A laboratory flask of borosilicate glass needs a closure that fingers can seat and free many times a day. 20,000 are needed a year.

Datum: the large end of the flask's ground socket, up positive.
- Socket: taper 1:10 on diameter, 13.4 mm at 0 and 12.0 mm at −14. Below it the bore widens to 12.7 mm at −18.
- Flask rim: flat top at +1, 20.8 mm across outside, inner edge rounded 1 mm. It must not stop the closure, even if wear lets it sink 1 mm.
- Pushed home with 8 N; freed by a 45 N·mm twist, then a pull. No grease or gasket.
- Seals against liquid when inverted, down to 5 °C.
- Parks on the bench without its wetted end touching.
- Top at +44 or lower; 8 g at most.
- Withstands acetone, alcohols, dilute acid and, when removed, steam at 121 °C.
- Shields the contents from light.

With no gasket allowed, the seal has to come from two matching ground faces. I choose borosilicate glass 3.3, the flask's own material, so the fit stays the same down to 5 °C. The cone is ground 1:10 over slightly more than the socket's 14 mm. It runs on to 1.1 mm above the datum before its root curves out, which leaves about 1 mm to sink before anything but the taper touches.

The piece is closed, shaped and sealed from tube on a glass lathe. A wall of 1.5 mm along the cone and barrel keeps it to 5.4 g; solid, it would be about 10.5 g and over the limit.

Fingers hold an 11 mm barrel between a 14.6 mm collar and a 13.8 mm flange. Twisting at the flange takes 3.3 N from each of two fingers (45 / 13.8), and its 1.4 mm ledge takes the pull. The top is flat round a shallow dish, so the stopper parks upside down. The head is stained red against light.

The part in build123d (millimetres):

```python
"""Stopper."""

from build123d import *

COVE_R = 2.5
BLEND_R = 8
JOINT_D = 13.4
TAPER = 0.1
TIP_Z, TIP_R = -15.5, 1.5  # closed tip
CONE_TOP, CONE_ROOT_R = 1.4, 1.5  # the cone can sink 1 further before its root meets the mouth, so only the tapers seat
COLLAR_D, COLLAR_BOTTOM, COLLAR_TOP = 14.6, 2.6, 3.3
BARREL_D = 11
BARREL_BOTTOM = COLLAR_TOP + (COLLAR_D - BARREL_D) / 2
FLANGE_D, FLANGE_BOTTOM, FLANGE_TOP = 13.8, 20.6, 25
CROWN_R, EDGE_R, ROOT_R = 1.9, 0.8, 0.5
DISH_D, DISH_DEPTH = 8, 0.3  # shallow dish in the top
STOPPER_WALL = 1.5


def taper_r(z):
    """Radius of the joint at z above its large end."""
    return (JOINT_D + TAPER * z) / 2


def half_section(start, corners, top):
    """From start (a wire that begins on the axis, or a height on the axis) through corners (r, z, rounding) to the axis at top."""
    on_bulb = isinstance(start, Wire)
    first, last = (start @ 0, start @ 1) if on_bulb else ((0, start), (0, start))
    with BuildSketch() as section:
        with BuildLine():
            if on_bulb:
                add(start)
            FilletPolyline(last, *[(r, z) for r, z, _ in corners], (0, top), radius=[c[2] for c in corners])
            Line((0, top), first)
        make_face()
    return section.face()


def stopper_outside(stock=0):
    """The skin, with stock left on the cone for grinding."""
    return half_section(TIP_Z, [
        (taper_r(TIP_Z) + stock, TIP_Z, TIP_R),
        (taper_r(CONE_TOP) + stock, CONE_TOP, CONE_ROOT_R),
        (COLLAR_D / 2, COLLAR_BOTTOM, EDGE_R),
        (COLLAR_D / 2, COLLAR_TOP, EDGE_R),
        (BARREL_D / 2, BARREL_BOTTOM, COVE_R),
        (BARREL_D / 2, FLANGE_BOTTOM, ROOT_R),
        (FLANGE_D / 2, FLANGE_BOTTOM, EDGE_R),
        (FLANGE_D / 2, FLANGE_TOP, CROWN_R),
        (DISH_D / 2, FLANGE_TOP, BLEND_R),
        (DISH_D / 4, FLANGE_TOP - DISH_DEPTH, BLEND_R),
    ], FLANGE_TOP - DISH_DEPTH)


def stopper_room():
    floor, ceiling = TIP_Z + STOPPER_WALL, FLANGE_TOP - DISH_DEPTH - STOPPER_WALL
    bore_r = BARREL_D / 2 - STOPPER_WALL
    return half_section(floor, [
        (taper_r(floor) - STOPPER_WALL, floor, STOPPER_WALL),
        (taper_r(COLLAR_BOTTOM) - STOPPER_WALL, COLLAR_BOTTOM, COVE_R),
        (bore_r, BARREL_BOTTOM, COVE_R),
        (bore_r, ceiling, STOPPER_WALL),
    ], ceiling)


with BuildPart() as stopper:
    with BuildSketch(Plane.XZ):
        add(stopper_outside())
        add(stopper_room(), mode=Mode.SUBTRACT)  # hollow and sealed
    revolve(axis=Axis.Z)

result = stopper.part
```
